This support carries one end of a rotor, 245 N, and passes its unbalance force, 1 N or less and acting front to back, to a piezo disc 231 mm up, 22 mm across and 11 mm thick with its washer. With heights from the bed's ways, widths from the middle and depths from the inner face, it takes M12 bolts to two T-slots (±210 mm, 61 mm deep) with 13 mm guide keys, a 16 mm traverse shaft in 22 mm bushes (22 mm up, 38 mm deep) with a 66 mm sprocket on a chain along the bed's middle, an M16 × 2 jack screw (21 mm deep), a roller carrier clamped by M8 bolts (±128 mm, 394 to 440 mm up) and an arch's lugs (±98 to 158 mm, 468 mm up). Screws also hold the shaft's front cap (three M5 on a 46 mm circle), a height pointer on the front ear (two M3, 421 mm up), the disc's cable box on the crossbar's rear end (two M6, 280 and 308 mm up) and a cable clip on the foot's rear end (M4, 55 mm up). The disc's lead leaves through the rear leg, 201 mm up. With 50 kg moving, it must resonate far above the 23 Hz of 1,400 r/min; oily workshops need 100 a year.

Each extra bolted joint between journal and sensor could slip a little and blur a force below 1 N. So foot, posts, spring legs, crossbar and ears are one casting, sand cast and then milled. Ductile iron is stiffer than grey iron and less brittle in the thin legs.

The crossbar stands on two legs 12 mm thick, 42 mm wide and 102 mm high. They give 2 × 170,000 × 42 × 12³ / 102³ ≈ 23 kN/mm, so 50 kg resonates near 110 Hz even without the disc's stiffness.

Beside each leg stands a rigid post, 53 mm wide. The 15 mm gap at the rear holds disc and washer and leaves 4 mm for the tip of a preload screw threaded through the leg.

The foot is cored from below to side walls of about 16 mm, and its underside is relieved 8 mm in the middle, so that it rests on its two ends. The jack's thread is 32 mm long, cut straight into the crossbar. Slots in the 16 mm ears let the carrier's bolts travel.

The model, in CadQuery:

```python
"""Right pedestal."""

import math
import cadquery as cq

DRAFT = 1  # of the faces that stay as cast
SLOT_Y = 210
SLOT_THROAT = 14
SHAFT_U = 38
SHAFT_H = 22
BUSH_D = 22
CAP_CIRCLE = 46
CAP_ANGLES = (90, 210, 330)
KEY_W = 13
KEY_SUNK = 4
KEY_IN = 11
FLANK_Y = SLOT_Y - SLOT_THROAT / 2 + 0.05  # the inner flanks of the two slots guide each foot, so that the chain pulls midway between its guides
KEY_Y = FLANK_Y + KEY_W / 2
SIDES = (-1, 1)
FOOT_W, FOOT_Y, FOOT_H, RELIEF_Y, RELIEF_H = 90, 256, 87, 152, 8
KEY_PLACES = [(u, s * KEY_Y) for s in SIDES for u in (KEY_IN, FOOT_W - KEY_IN)]
BOLT_U, BOLT_HOLE, BOLT_SEAT_D, BOLT_SEAT_H = 61, 13.5, 26, 84
WEB_T, WEB_Y, STEP_H = 42, 184, 160
LEG_OUT, LEG_IN, POST_OUT, POST_IN, POST_H, WINDOW_H = 172, 160, 145, 92, 244, 137
BAR_Y, BAR_LOW, BAR_TOP = 181, 262, 333
EAR_T, EAR_IN, EAR_OUT, EAR_TOP, EAR_ROOT = 16, 98, 158, 468, 8
POCKET_Y, POCKET_U, POCKET_H, POCKET_R = 30, 78, 62, 11  # room of the sprocket
FOOT_WALL, FOOT_CORE_H, FOOT_CORES = 16, 62, ((-192, -60), (-20, 94), (106, 192))
CLAMP_Y, CLAMP_H, LIFT_RANGE, EAR_SLOT_W = 128, 404, (-10, 36), 8.5
EAR_SLOT = (CLAMP_H - 38, CLAMP_H + LIFT_RANGE[1] + 2.6)
POINTER_H = 421
POINTER_SCREWS = (-144, -153)
JACK_U = 21
JACK_D = 16
JACK_NUT_L = 32
HINGE_SCREWS, CATCH_SCREWS = (107, 121), (-151, -106)
BOX_Y = 179
SENSOR_H = 231
SENSOR_SPIGOT = (5, 3)
SENSOR_SEAT = SENSOR_SPIGOT[0] + 0.2
BOX_SCREW_H = (280, 308)
LEAD_H = 201
LEAD_D = 9
CLIP_REACH = 10
FOOT_CLIP_H = 55


def outline(corners):
    """Sketch through corners (a, b) or (a, b, radius)."""
    points = [c[:2] for c in corners]
    sketch = cq.Sketch().polygon([*points, points[0]])
    for a, b, radius in (c for c in corners if len(c) > 2):
        sketch = sketch.reset().vertices(cq.selectors.NearestToPointSelector((a, b, 0))).fillet(radius)
    return sketch.reset()


def both(half):
    """Corners of a symmetric outline from its right half."""
    return [*half, *[(-c[0], *c[1:]) for c in half[::-1] if c[0]]]


def lean(height):
    """What the draft takes over that height."""
    return height * math.tan(math.radians(DRAFT))


WINDOW = both([(POST_IN, WINDOW_H, 7), (POST_IN, POST_H), (POST_OUT, POST_H), (POST_OUT, STEP_H, 7), (LEG_IN, STEP_H, 7), (LEG_IN, BAR_LOW, 7)])
WAIST = [(LEG_OUT + 24, STEP_H - 14), (LEG_OUT, STEP_H + 6, 8), (LEG_OUT, BAR_LOW - 6, 8), (LEG_OUT + 24, BAR_LOW + 14)]  # outside of a spring leg


def pedestal_casting(stock=0):
    """Foot and web with their draft from the inner face; stock lies on the faces that are milled."""
    reach = WEB_T + stock
    foot = (
        cq.Workplane("XZ", origin=(0, FOOT_Y + 2 * stock, 0))
        .placeSketch(outline([(-stock, -stock - lean(FOOT_W)), (FOOT_W, -stock), (FOOT_W, FOOT_H - lean(FOOT_W), 3), (-stock, FOOT_H + lean(stock))]))
        .extrude(2 * FOOT_Y + 4 * stock)
    )
    web = (
        cq.Workplane("YZ", origin=(-stock, 0, 0))
        .placeSketch(outline(both([
            (WEB_Y + 8, FOOT_H / 2), (WEB_Y + 8, FOOT_H - 0.3), (WEB_Y, FOOT_H - 0.3, 4), (WEB_Y, STEP_H),
            (BAR_Y, BAR_LOW - 6), (BAR_Y, BAR_TOP + stock + lean(reach)),
        ])))
        .extrude(reach, taper=DRAFT)
    )
    toe = FOOT_H - lean(WEB_T)
    root = (
        cq.Workplane("XZ", origin=(0, WEB_Y - 1, 0))
        .placeSketch(outline([(WEB_T - 1, toe - 1), (WEB_T + 8, toe - 1), (WEB_T + 8, toe - lean(8)), (WEB_T, toe, 6), (WEB_T, toe + 8), (WEB_T - 1, toe + 8)]))
        .extrude(2 * (WEB_Y - 1))
    )
    return foot.union(web).union(root)


def foot_cores():
    """The foot is hollow from below; one of its two cross walls bears the traverse shaft"""
    cores = cq.Workplane("XY")
    for start, end in FOOT_CORES:
        cores.add(
            cq.Workplane("XY", origin=(FOOT_W / 2, (start + end) / 2, -RELIEF_H))
            .sketch()
            .rect(FOOT_W - 2 * FOOT_WALL, end - start)
            .vertices()
            .fillet(10)
            .reset()
            .finalize()
            .extrude(FOOT_CORE_H + RELIEF_H, taper=DRAFT)
            .faces(">Z")
            .edges()
            .fillet(6)
        )
    return cores


def make_right_pedestal():
    """Foot, rigid posts, two spring legs, crossbar and ears in one casting."""
    body = pedestal_casting().cut(foot_cores())
    # soles
    body = body.cut(
        cq.Workplane("YZ")
        .polyline(both([(RELIEF_Y, RELIEF_H), (RELIEF_Y, 0), (FOOT_Y, 0), (FOOT_Y, -RELIEF_H)]))
        .close()
        .extrude(FOOT_W)
    )
    body = body.cut(
        cq.Workplane("XY", origin=(0, 0, BAR_TOP))
        .box(WEB_T, 2 * WEB_Y, EAR_TOP - BAR_TOP, centered=(False, True, False))
    )
    body = body.cut(cq.Workplane("YZ").placeSketch(outline(WINDOW)).extrude(WEB_T))
    half = (EAR_OUT - EAR_IN) / 2
    ear = outline(both([(half + 10, BAR_TOP - 1), (half + 10, BAR_TOP), (half, BAR_TOP, EAR_ROOT), (half, EAR_TOP)]))
    for s in SIDES:
        waist = outline([(s * y, *rest) for y, *rest in WAIST])
        body = body.cut(cq.Workplane("YZ").placeSketch(waist).extrude(WEB_T))
        middle = s * (EAR_OUT + EAR_IN) / 2
        body = body.union(cq.Workplane("YZ", origin=(0, middle, 0)).placeSketch(ear).extrude(EAR_T))
        body = body.cut(
            cq.Workplane("YZ", origin=(0, s * CLAMP_Y, sum(EAR_SLOT) / 2))
            .slot2D(EAR_SLOT[1] - EAR_SLOT[0] + EAR_SLOT_W, EAR_SLOT_W, 90)
            .extrude(EAR_T)
        )
    body = body.cut(
        cq.Workplane("XY")
        .sketch()
        .rect(2 * POCKET_U, 2 * POCKET_Y)
        .vertices()
        .fillet(POCKET_R)
        .reset()
        .finalize()
        .extrude(POCKET_H)
    )

    # traverse shaft: a bush at the front and one next to the sprocket
    front = cq.Workplane("XZ", origin=(SHAFT_U, -FOOT_Y, SHAFT_H))
    body = body.cut(front.circle(BUSH_D / 2).extrude(-(FOOT_Y - POCKET_Y)))
    body = body.cut(
        cq.Workplane("XZ", origin=(SHAFT_U, -FOOT_Y, SHAFT_H))
        .polarArray(CAP_CIRCLE / 2, CAP_ANGLES[0], 360, len(CAP_ANGLES))
        .circle(5 / 2)
        .extrude(-14)
    )

    bolts = [(BOLT_U, s * SLOT_Y) for s in SIDES]
    body = body.cut(cq.Workplane("XY").pushPoints(bolts).circle(BOLT_HOLE / 2).extrude(FOOT_H))
    body = body.cut(
        cq.Workplane("XY", origin=(0, 0, BOLT_SEAT_H))
        .pushPoints(bolts)
        .circle(BOLT_SEAT_D / 2)
        .extrude(FOOT_H - BOLT_SEAT_H)
    )
    # key seats
    body = body.cut(
        cq.Workplane("XY")
        .pushPoints([(FOOT_W / 2, s * KEY_Y) for s in SIDES])
        .rect(FOOT_W, KEY_W)
        .extrude(KEY_SUNK)
    )
    body = body.cut(cq.Workplane("XY", origin=(0, 0, KEY_SUNK)).pushPoints(KEY_PLACES).circle(5 / 2).extrude(13))
    body = body.cut(cq.Workplane("XZ", origin=(WEB_T / 2 + CLIP_REACH, FOOT_Y, FOOT_CLIP_H)).circle(4 / 2).extrude(11))
    body = body.cut(cq.Workplane("XY", origin=(JACK_U, 0, BAR_LOW)).circle(JACK_D / 2).extrude(JACK_NUT_L))
    body = body.cut(
        cq.Workplane("XY", origin=(JACK_U, 0, BAR_LOW + JACK_NUT_L))
        .circle((JACK_D + 1) / 2)
        .extrude(BAR_TOP - BAR_LOW)
    )
    body = body.cut(
        cq.Workplane("XY", origin=(0, 0, EAR_TOP))
        .pushPoints([(EAR_T / 2, y) for y in HINGE_SCREWS + CATCH_SCREWS])
        .circle(5 / 2)
        .extrude(-13)
    )
    body = body.cut(cq.Workplane("YZ").pushPoints([(y, POINTER_H) for y in POINTER_SCREWS]).circle(3 / 2).extrude(9))

    # the force sensor lies on the solid rear post, and a screw in the leg preloads it
    body = body.cut(
        cq.Workplane("XZ", origin=(WEB_T / 2, POST_OUT, SENSOR_H))
        .circle(SENSOR_SEAT / 2)
        .extrude(SENSOR_SPIGOT[1] + 1)
    )
    for d, h in ((10, SENSOR_H), (LEAD_D, LEAD_H)):
        body = body.cut(cq.Workplane("XZ", origin=(WEB_T / 2, LEG_IN, h)).circle(d / 2).extrude(-(LEG_OUT - LEG_IN)))
    body = body.cut(
        cq.Workplane("XY", origin=(0, BOX_Y, POST_H))
        .box(WEB_T, WEB_Y - BOX_Y, BAR_TOP - POST_H, centered=False)
    )
    body = body.cut(
        cq.Workplane("XZ", origin=(0, BOX_Y, 0))
        .pushPoints([(WEB_T / 2, h) for h in BOX_SCREW_H])
        .circle(6 / 2)
        .extrude(17)
    )
    return body


result = make_right_pedestal()
```
